The control gear of a pallet stacker is wired on a bench and then lowered into a bought steel box as one unit. Design the plate that carries it.

Datum: the middle of the box's back, x across and y up, in mm. Inside, the box is 197 x 697. Four welded M5 bosses stand at x ±75, y ±320; their pitch may be 1 mm out. Behind the plate there is 7.5 of air. On the way in it must pass the lid's posts, which begin at x ±89 near y 0 and at y ±335. The box's own fixing screws, with 12 mm washers, sit at x ±40, y ±338.

Five mounting rails, 176 long, lie at y 240, 100, -20, -140 and -260, each with M5 screws at x ±65. Gear and rails weigh about 5 kg. The plate needs an M6 earth point. 150 a year.

A flat sheet is enough for 5 kg on five rails that stiffen it. I use 2 mm galvanised steel, laser cut: it needs no paint, so rails and earth terminal touch bare metal.

The lid's posts limit the size. At 176 x 656 mm the plate passes them with 1 mm at each side and 7 mm at each end. It also ends 4 mm short of the fixing screws' washers.

The rails are screwed into pressed M5 nuts, in ten 6.4 mm holes, so nobody has to hold a nut behind the plate. Nuts and screw ends fit in the air gap. The four fixing holes are 6.5 mm for M5 screws, which takes up 1 mm of error in the bosses' pitch both across and up. Then each boss lies 0.71 mm off its place and the hole gives 0.75 mm; a 6 mm hole would give only 0.5 mm, enough for an error across or up, but not both at once. The screws' 9.5 mm heads still cover the holes. A 6 mm hole at (0, 316) is for a pressed M6 earth stud. The corners are rounded by 4 mm to spare the wiring and hands.

The model, in CadQuery:

```python
"""Electrical plate. x and y are the box's; z = 0 is the plate's rear face, 7.5 mm in front of the box's back."""

import cadquery as cq

CLINCH = {5: (6.4, 8.7, 2), 6: (8.7, 11, 4)}  # self-clinching nuts: hole, body, height
PANEL = (176, 656, 2)
PANEL_SCREWS = (150, 640)
PANEL_HOLE = 6.5  # for M5, as the pitch of the bought box's welded bosses may be out both across and up
PLATE_STUD = (0, 316)  # the electrical plate's own earth
DIN_Y = (240, 100, -20, -140, -260)
DIN_SCREWS = (-65, 65)

plate = (
    cq.Workplane("XY")
    .box(*PANEL, centered=(True, True, False))
    .edges("|Z")
    .fillet(4)
)
plate = plate.cut(
    cq.Workplane("XY")
    .rarray(*PANEL_SCREWS, 2, 2)
    .circle(PANEL_HOLE / 2)
    .extrude(PANEL[2])
)
plate = plate.cut(
    cq.Workplane("XY")
    .pushPoints([(x, y) for y in DIN_Y for x in DIN_SCREWS])
    .circle(CLINCH[5][0] / 2)
    .extrude(PANEL[2])
)
plate = plate.cut(
    cq.Workplane("XY")
    .pushPoints([PLATE_STUD])
    .circle(3)  # for a clinched M6 stud
    .extrude(PANEL[2])
)

result = plate
```
